This piece carries the drive that swings a walking robot's left leg sideways, and hangs it under the hip's turning flange. Datum: where the two hip axes cross; x outward, y back, z up.

- Flange: underside at z = 63, with M8 screws at (±22, −29) and (±33, 12) and 6 mm dowels at (±36, −29).
- Reducer: 116 mm across, behind a face at y = −18. A 35 mm bearing and six 10 mm pins on a 50 mm circle stand 3 mm into that face; M6 bolts come from the front.
- Motor: 30 mm pilot, 62 mm boss, four M4 screws at ±9 and ±24 mm. It slides 122.5 to 127.5 mm from the roll axis, 20° inward of straight down.
- Chain: 17 mm ahead of the face, on sprockets 85 and 28 mm across. A flat guard closes it at y = −40. Measured from the roll axis toward the motor and across, the guard's M3 screws are at (36, ±43.8) and (100, ±37), and those of a sensor on the reducer's side, which come from the front, at (65.5, ±7).
- Loads: 253 Nm about y from this drive, as much about x from the one that swings the leg forward and about z from the one that turns the flange, and 1,600 N upward from a landing at y = 2.

Three a year.

Leg loads, chain and motor all meet here, so I make one milled piece of 7075-T6 instead of a bolted bracket.

The body is 22 mm thick. A 16 mm pocket from the front takes sprockets and chain, and leaves a 6 mm floor for the drive. The rim round it, about 5.5 mm thick at the large sprocket, stiffens the floor and holds the guard's M3 threads.

The landing load acts at y = 2, but the body ends at y = −18. Held only by screws at y = −29, the plate would be pried off with 1,600 × 0.031 = 50 Nm. So two ears reach back over the reducer to y = 21 and take the second pair of M8 screws. The load now falls between both rows. The leg's forward swing tips the plate harder, with 253 Nm about x. Over the ears' rear edge, 50 mm from the front row, that pulls each front screw with 253 / (2 × 0.050) = 2.5 kN, and the ears' screws get slightly less the other way; a tightened M8 holds that. The 253 Nm about z put at most 253 / 0.072 = 3.5 kN on each dowel, or 73 MPa on the wall of its 8 mm deep hole, which 7075-T6 bears easily. The ears are hollowed to a radius of 60 mm, which clears the turning ring by 2 mm.

The motor's pilot and screws pass through slots, so that the chain can be tensioned.

CAD program (CadQuery, mm):

```python
"""Roll plate left."""

import math
import cadquery as cq

PITCH = {3: 0.5, 8: 1.25}  # ISO 261
CLEAR = {3: 3.4, 4: 4.5, 6: 6.6}  # ISO 273
LEAD = 0.5  # lead-in chamfer of seats, spigots and shaft ends
SLIP = 0.03
PLATE_T, CASE_T = 6, 22  # floor under a drive, and its rim round the chain
CHAIN_PITCH = 6.35
ROLL_TEETH = 40
CENTRES = 123.5
INPUT_OD = 35
INPUT_Z = -3
INPUT_LIP_D = 30
RING_D = 116
POSTS = 6
POST_D = 10
POST_R = 25
POST_SEAT = 3
HEAD_X = 65.5
HEAD_SCREW_Y = 7
MOTOR_PILOT_D, MOTOR_BOSS_D, MOTOR_SCREW = 30, 62, (9, 24)  # the motor's screws stand clear of both strands
TAKE_UP = (-1, 4)  # the motor slides so far in its slots: enough for a chain that has worn 1.7 % longer
MOTOR_MID = CENTRES + sum(TAKE_UP) / 2  # plates and covers are centred here
CUP_DOWEL_D = 6
CUP_DOWEL_L = 16
ROLL_FACE_Y = -18
ROLL_MOTOR_ANGLE = 20
FLANGE_Z0 = 63
HEAD_HALF = 42
EAR_X = 20
EAR_Y = 21


def polar(r, angle, x=0, y=0):
    return x + r * math.cos(math.radians(angle)), y + r * math.sin(math.radians(angle))


def circle_of(r, count, start=0, x=0, y=0):
    return [polar(r, start + 360 * k / count, x, y) for k in range(count)]


def corners(x, y, x0=0, y0=0):
    return [(x0 + i * x, y0 + j * y) for i in (-1, 1) for j in (-1, 1)]


def hull(plane, r0, r1):
    """The outline that a band makes round the roll's axis (radius r0) and the motor's (radius r1)."""
    a = math.degrees(math.acos((r0 - r1) / MOTOR_MID))
    return (
        cq.Workplane(plane)
        .moveTo(*polar(r0, a))
        .threePointArc((-r0, 0), polar(r0, -a))
        .lineTo(*polar(r1, -a, MOTOR_MID))
        .threePointArc((MOTOR_MID + r1, 0), polar(r1, a, MOTOR_MID))
        .close()
    )


def drilled(plane, points, d, depth):
    return cq.Workplane(plane).pushPoints(points).circle(d / 2).extrude(-depth)


def tapped(plane, points, m, depth):
    """Blind thread, with the tap drill three pitches deeper."""
    core = drilled(plane, points, m - PITCH[m], depth + 3 * PITCH[m])
    return drilled(plane, points, m, depth).union(core)


def reamed(plane, points, d, depth):
    """Blind seat for a dowel, with the drill 1 deeper."""
    return drilled(plane, points, d + SLIP, depth).union(drilled(plane, points, d - 0.1, depth + 1))


def tip_radius(teeth):
    return CHAIN_PITCH / 2 * (0.6 + 1 / math.tan(math.pi / teeth))


def take_up(plane, points, d):
    """The slots for a pilot or screws of the motor."""
    return cq.Workplane(plane).pushPoints(points).slot2D(TAKE_UP[1] - TAKE_UP[0] + d, d).extrude(-PLATE_T)


POST_SPOTS = circle_of(POST_R, POSTS, 30)
ROLL_MOTOR = polar(MOTOR_MID, -90 - ROLL_MOTOR_ANGLE)
ROLL_FRONT = ROLL_FACE_Y - CASE_T
MOTOR_DIR = (ROLL_MOTOR[0], 0, ROLL_MOTOR[1])
ROLL_DRIVE = cq.Plane((0, ROLL_FACE_Y, 0), MOTOR_DIR, (0, 1, 0))
POCKET_FLOOR = cq.Plane((0, ROLL_FACE_Y - PLATE_T, 0), MOTOR_DIR, (0, 1, 0))
GUARD_FACE = cq.Plane((0, ROLL_FRONT, 0), MOTOR_DIR, (0, -1, 0))
FLANGE = cq.Plane((0, 0, FLANGE_Z0), (1, 0, 0), (0, 0, 1))
GUARD_SCREWS = [(36, -43.8), (36, 43.8), (100, -37), (100, 37)]  # in the drive's axes
FLANGE_SCREWS, EAR_SCREWS, FLANGE_DOWELS = [[(side * x, y) for side in (-1, 1)] for x, y in ((22, ROLL_FACE_Y - CASE_T / 2), (33, 12), (36, ROLL_FACE_Y - CASE_T / 2))]


def make_roll_plate_left():
    # plate with its head
    head = (
        cq.Workplane("XZ", origin=(0, ROLL_FACE_Y, 0))
        .center(0, FLANGE_Z0 / 2)
        .rect(2 * HEAD_HALF, FLANGE_Z0)
        .extrude(CASE_T)
    )
    part = hull(ROLL_DRIVE, 50, 38).extrude(-CASE_T).union(head)
    part = part.edges("|Y").edges(">>Z[-2]").fillet(12)
    part = part.edges("|Y").edges(">Z").fillet(2)

    # ears, clear of the ring
    ear_mid = (EAR_X + HEAD_HALF) / 2
    ears = (
        cq.Workplane("XZ", origin=(0, EAR_Y, 0))
        .pushPoints([(-ear_mid, FLANGE_Z0 / 2), (ear_mid, FLANGE_Z0 / 2)])
        .rect(HEAD_HALF - EAR_X, FLANGE_Z0)
        .extrude(EAR_Y - ROLL_FACE_Y)
        .edges("|Y").edges(">Z")
        .fillet(2)
    )
    ring = cq.Workplane("XZ", origin=(0, EAR_Y, 0)).circle(RING_D / 2 + 2).extrude(EAR_Y - ROLL_FACE_Y)
    part = part.union(ears.cut(ring))

    # room for the chain
    part = part.cut(hull(POCKET_FLOOR, tip_radius(ROLL_TEETH) + 2.3, MOTOR_BOSS_D / 2).extrude(PLATE_T - CASE_T))

    # seat of the input, with its lead-in
    seat_r = (INPUT_OD + SLIP) / 2
    lead = cq.Solid.makeCone(seat_r + LEAD, seat_r, LEAD, cq.Vector(0, ROLL_FACE_Y, 0), cq.Vector(0, -1, 0))
    part = (
        part.cut(drilled(ROLL_DRIVE, [(0, 0)], INPUT_OD + SLIP, 0.1 - INPUT_Z))
        .cut(cq.Workplane(obj=lead))
        .cut(drilled(ROLL_DRIVE, [(0, 0)], INPUT_LIP_D, PLATE_T))
    )

    # posts, head screws and motor
    part = (
        part.cut(drilled(ROLL_DRIVE, POST_SPOTS, POST_D + SLIP, POST_SEAT))
        .cut(drilled(ROLL_DRIVE, POST_SPOTS, CLEAR[6], PLATE_T))
        .cut(drilled(ROLL_DRIVE, [(HEAD_X, -HEAD_SCREW_Y), (HEAD_X, HEAD_SCREW_Y)], CLEAR[3], PLATE_T))
        .cut(take_up(ROLL_DRIVE, [(MOTOR_MID, 0)], MOTOR_PILOT_D))
        .cut(take_up(ROLL_DRIVE, corners(*MOTOR_SCREW, MOTOR_MID), CLEAR[4]))
    )

    # guard and flange
    return (
        part.cut(tapped(GUARD_FACE, GUARD_SCREWS, 3, 7))
        .cut(tapped(FLANGE, FLANGE_SCREWS, 8, 17))
        .cut(drilled(FLANGE, EAR_SCREWS, 8, 17))  # M8
        .cut(reamed(FLANGE, FLANGE_DOWELS, CUP_DOWEL_D, CUP_DOWEL_L / 2))
    )


result = make_roll_plate_left()
```
